In a bus duct outlet, two spring leaves grip a plug's flat stab, 6 thick and 40 long. The leaves centre it across but not lengthwise. Design the piece between them that leads in a stab up to 4 mm out of place along its length, and closes the bottom of the jaw.

Take the middle of the bar's top edge as origin. The bar is 6 thick. The leaves are 1.2 thick and 42 long, and stand against its sides, 6 apart. Each has a slot with fully round ends, 6.6 long overall and 1.2 high, its middle at z 0.4, to hold your part. The leaves must stay free to spring.

Frames stand 24 from the middle at one end, falling back to 26.5 at z 10. Across, there is 10.5 mm to each side above z 4. The part is live at 600 V, carries no current and sees a hand's push. 8,000 a year.

At 8,000 a year a small folded strip suits a progressive die. Brass, 0.8 thick, bends easily and does not rust beside the copper.

The floor is a flat 41.5 long, lying on the bar's edge. At each end a wing rises at 76 degrees. The wings' mouth is 49 wide, so a 40 mm stab may be 4.5 out either way and still slide down onto the floor. Their tips end 25.3 from the middle, within the frames.

Between the leaves the strip is only 5.6 wide, so it does not touch them as they move. The wings widen to 20 once they are past the leaves' ends. A 6 mm tab at each side goes through the leaf's slot. Its square corners meet the slot's round ends first, so from the slot's middle it has about 0.15 of play each way lengthwise, or 0.12 up and down. That is enough, as the leaves move outward along the tab: it holds the guide without binding the springs.

The part in CadQuery (millimetres):

```python
"""Stab guide. The floor of a jaw, with a wing at each end that leads the stab in lengthwise."""

from math import cos, radians, sin
import cadquery as cq

GUIDE_T, GUIDE_R, GUIDE_W, GUIDE_NECK = 0.8, 1, 20, 5.6  # the neck lies between the leaves
GUIDE_FLAT, GUIDE_ANGLE, GUIDE_WING, GUIDE_SHOULDER = 41.5, 76, 11.5, 3
GUIDE_TAB_W, GUIDE_TAB_X = 6, 4.7  # a tab to each side keys it in the leaves


def on_bend(radius, angle):
    """A point of the bend, in the YZ plane, at an angle from its start."""
    return (
        GUIDE_FLAT / 2 + radius * sin(radians(angle)),
        GUIDE_T + GUIDE_R - radius * cos(radians(angle)),
    )


# from the middle outward
neck = (
    cq.Workplane("YZ")
    .moveTo(0, 0)
    .lineTo(GUIDE_FLAT / 2, 0)
    .threePointArc(on_bend(GUIDE_R + GUIDE_T, GUIDE_ANGLE / 2), on_bend(GUIDE_R + GUIDE_T, GUIDE_ANGLE))
    .polarLine(GUIDE_WING, GUIDE_ANGLE)
    .polarLine(GUIDE_T, GUIDE_ANGLE + 90)
    .lineTo(*on_bend(GUIDE_R, GUIDE_ANGLE))
    .threePointArc(on_bend(GUIDE_R, GUIDE_ANGLE / 2), on_bend(GUIDE_R, 0))
    .lineTo(0, GUIDE_T)
    .close()
    .extrude(GUIDE_NECK / 2, both=True)
)

bend = GUIDE_R + GUIDE_T / 2
root = (0, *on_bend(bend, GUIDE_ANGLE))
wing_plane = cq.Plane(
    origin=root,
    xDir=(1, 0, 0),
    normal=(0, -sin(radians(GUIDE_ANGLE)), cos(radians(GUIDE_ANGLE))),
)
wing = (
    cq.Workplane(wing_plane)
    .center(0, (GUIDE_SHOULDER + GUIDE_WING) / 2)
    .placeSketch(cq.Sketch().rect(GUIDE_W, GUIDE_WING - GUIDE_SHOULDER).vertices().fillet(GUIDE_R))
    .extrude(GUIDE_T / 2, both=True)
)

tabs = cq.Workplane("XY").box(2 * GUIDE_TAB_X, GUIDE_TAB_W, GUIDE_T, centered=(True, True, False))

result = neck.union(wing).mirror("XZ", union=True).union(tabs)
```
